Design the piece that takes light from a soft, stretching light guide to a detector on the back of a patient's hand. All distances run from the detector housing's front face.

The housing lies behind that face. It is 9 mm wide and has a notch in each side, 0.8 mm deep and 5 mm high, from 4.5 to 6 mm back. Ahead, centred at 13 mm, sits an 8 mm long clamp whose window is 11 × 4.7 mm, opening to 5.8 mm high over the middle 9 mm. At 17 mm the guide begins. It is 13 × 5 mm with a 9 × 1.2 mm channel on top, and its end bulges toward the housing, from 20 mm at the edges to 17 mm in the middle.

The guide pulls with 0.7 N in use, and a snagged lead can pull the housing back with 20 N. The piece must pass 850 nm light without an air gap. Four go into each product, 400 a year.

The piece must be clear, yet firm enough to clamp. Plain optical silicone of 50 Shore A does both, and the guide can be cured onto it. It is cast in a shut mould.

The body is 13 × 5 mm, like the guide. A notch 1 mm deep and 8 mm long in each edge takes the clamp, so it can't creep, and the corners are rounded to 0.5 mm against tearing. The clamp squeezes the rims from 5 to 4.7 mm and leaves the core untouched. In front, a 3 mm horn along each edge embraces the guide's bulging end.

At the rear a fork takes the housing, with 0.2 mm at its face and both sides for clear adhesive, so no air remains at the optical face. The cheeks are 1.8 mm thick and end in hooks that drop into the housing's notches. The hooks are 1.5 mm long, so a 20 N tug shears their roots with 20 / (2 × 1.5 × 5) = 1.3 MPa. This silicone's shear modulus is only about 0.7 MPa, so on their own the hooks would roll out of their notches: the adhesive must hold too. At the optical face alone it would see 20 / (9 × 5) = 0.4 MPa. I want that confirmed by a pull test, with no air at the optical face afterwards.

CAD program (CadQuery, mm):

```python
"""Root end."""

import cadquery as cq

STRIP_W, STRIP_T = 13, 5
CHANNEL_W, CORE_T = 9, 3.8  # a rim stands on each side of the channel, and the clamp grips both
LAND = 2  # full thickness at the optical face; the channel starts this far ahead of the housing
FORK_L, HOOK_L, HOOK_W = 6, 1.5, 0.8
SEAM_DEPTH, SEAM_LAND = 3, 0.4  # the seam is an arc: the firm end runs out in a horn along each edge of the span
WAIST = 1
WAIST_R = 0.5
BOND_T = 0.2  # clear adhesive on primer, between a firm end and its housing
CLAMP_L = 8
POD_W = CHANNEL_W


def firm_end(back, grip, long):
    """The end before its fork is cut. Origin under the housing's front face, X toward the guide; a clamp of that length sits at grip."""
    seam = grip + long / 2
    radius = ((STRIP_W / 2 - SEAM_LAND) ** 2 + SEAM_DEPTH**2) / (2 * SEAM_DEPTH)
    strip = (
        cq.Workplane("XY", origin=(-back, 0, 0))
        .box(back + seam + SEAM_DEPTH, STRIP_W, STRIP_T, centered=(False, True, False))
    )
    span = cq.Workplane("XY").center(seam + radius, 0).circle(radius).extrude(STRIP_T)
    waists = (
        cq.Workplane("XY")
        .pushPoints([(grip, -STRIP_W / 2), (grip, STRIP_W / 2)])
        .rect(long, 2 * WAIST)
        .extrude(STRIP_T)
        .edges("|Z")
        .fillet(WAIST_R)
    )
    channel = (
        cq.Workplane("XY", origin=(LAND, 0, CORE_T))
        .box(2 * seam, CHANNEL_W, STRIP_T, centered=(False, True, False))
    )
    return strip.cut(span).cut(waists).cut(channel)


def fork_room():
    """The room in the root fork ahead of its hooks: the housing and the adhesive round it."""
    return (
        cq.Workplane("XY", origin=(HOOK_L - FORK_L, 0, 0))
        .box(FORK_L - HOOK_L + BOND_T, POD_W + 2 * BOND_T, STRIP_T, centered=(False, True, False))
        .edges("|Z and >X")
        .fillet(WAIST_R)
    )


def make_root_end(clamp):
    """A fork with a hook at the end of each cheek holds the detector's housing; the knuckle clamp sits that far ahead."""
    mouth = (
        cq.Workplane("XY", origin=(-FORK_L - 1, 0, 0))
        .box(FORK_L + 1, POD_W - 2 * HOOK_W, STRIP_T, centered=(False, True, False))
    )
    return firm_end(FORK_L, clamp, CLAMP_L).cut(fork_room()).cut(mouth)


result = make_root_end(clamp=13)
```
